Most of the control electronics of a guided vehicle are mounted and tested on a bench, then slid into the frame's end as one unit. This part carries them. 60 a year.

Datum: the inner pair of support pillars, with u toward the vehicle's end and v across from the centreline.
- Four pillars with M5 threads, at u 0 and 190, v ±135 mm.
- Room: u from -60 to 205 mm; 534 mm between the frame posts.
- Plug strip, 330 mm long, across the vehicle at u 154; M4 screws at v ±173.
- Floor tag reader, hung below on two M5 pillars at u 128, v ±30.
- Free to place on top: circuit board 160 x 100 mm, six M3 fixings on 148 x 88 mm; radio receiver 110 x 70, M4 screws 126 apart; voice module 90 x 44, screws 106 apart; mounting rail 160 x 35, screws 144 apart, with units 99 mm wide.
- Units weigh about 2 kg together. A moving arm passes below, so no nuts there.

With no nuts allowed below, the plate itself has to hold the threads. At 5 mm, aluminium 5052 gives an M4 screw more than one diameter of thread, and weighs about 1.6 kg.

The outline is laser cut, 232 x 500 mm, from u -30 to 202. That leaves 17 mm to the posts on each side as it slides in. The corners are rounded to 8 mm. Four 6.6 mm holes over the M5 pillars take up the frame's scatter.

The board sits in the middle, turned crosswise, on six 4.2 mm holes for press-in M3 standoffs. The mounting rail lies along one side at v 200. The radio receiver at v -205 and the voice module at v -118 lie along the other, with the plug strip across the end.

That makes eight M4 threads for the units and two M5 threads for the reader's pillars. These holes are drilled and tapped rather than left as cut.

The model, in build123d:

```python
"""Control plate. x runs from the middle of the vehicle, so u = x - 320; y is v. The top face is at z = 0."""

from build123d import *

LENGTH = 1500
NOSE_L = 225
SEAM_X = LENGTH / 2 - NOSE_L
TUBE = 30
END_X = SEAM_X - TUBE / 2
BAY_X = 320
PILLAR_Y = 135
PLATE_FROM, PLATE_TO, PLATE_W, PLATE_T = 290, 522, 500, 5
TONGUE_FROM, TONGUE_W = 222, 220  # not used here: this plate has no tongue
READER_X = 448
READER_PITCH = 60
STRIP = (28, 330, 26)
STRIP_AT = (474, 0)
RECEIVER, RECEIVER_AT = (110, 70, 38), (390, -205)
VOICE, VOICE_AT = (90, 44, 26), (390, -118)
DIN_AT = (390, 200)
DIN_SCREWS = 144
STANDOFF_D = 4.2
BOARD_X = 385
BOARD_HOLES = [(x, y) for x in (-74, 0, 74) for y in (-44, 44)]
CLEAR = {3: 3.4, 4: 4.5, 5: 5.5, 6: 6.6, 8: 9, 12: 12.5}
CUT = Mode.SUBTRACT
SIDES = (-1, 1)  # left, right; or front, rear
PILLAR_SPOTS = [(x, side * PILLAR_Y) for x in (BAY_X, END_X) for side in SIDES]
READER_SPOTS = [(READER_X, side * READER_PITCH / 2) for side in SIDES]
BOARD_POSTS = [(BOARD_X - y, x) for x, y in BOARD_HOLES]


def ear_spots(size, centre=(0, 0), across=False):
    """The two screws of a unit with mounting ears."""
    reach = size[across] / 2 + 8
    return [(centre[0] + k * reach * (not across), centre[1] + k * reach * across) for k in SIDES]


CONTROL_SCREWS = [*ear_spots(STRIP, STRIP_AT, True), *ear_spots(RECEIVER, RECEIVER_AT), *ear_spots(VOICE, VOICE_AT)]
DIN_SPOTS = [(DIN_AT[0] + k * DIN_SCREWS / 2, DIN_AT[1]) for k in SIDES]
holes = [(4, CONTROL_SCREWS + DIN_SPOTS), (5, READER_SPOTS), (STANDOFF_D, BOARD_POSTS)]
tongue = False

with BuildPart() as plate:
    with BuildSketch():
        with Locations(((PLATE_FROM + PLATE_TO) / 2, 0)):
            RectangleRounded(PLATE_TO - PLATE_FROM, PLATE_W, 8)
        if tongue:
            with Locations(((TONGUE_FROM + PLATE_TO) / 2, 0)):
                RectangleRounded(PLATE_TO - TONGUE_FROM, TONGUE_W, 8)
        for d, spots in ((CLEAR[6], PILLAR_SPOTS), *holes):
            with Locations(*spots):
                Circle(d / 2, mode=CUT)
    extrude(amount=-PLATE_T)

result = plate.part
```
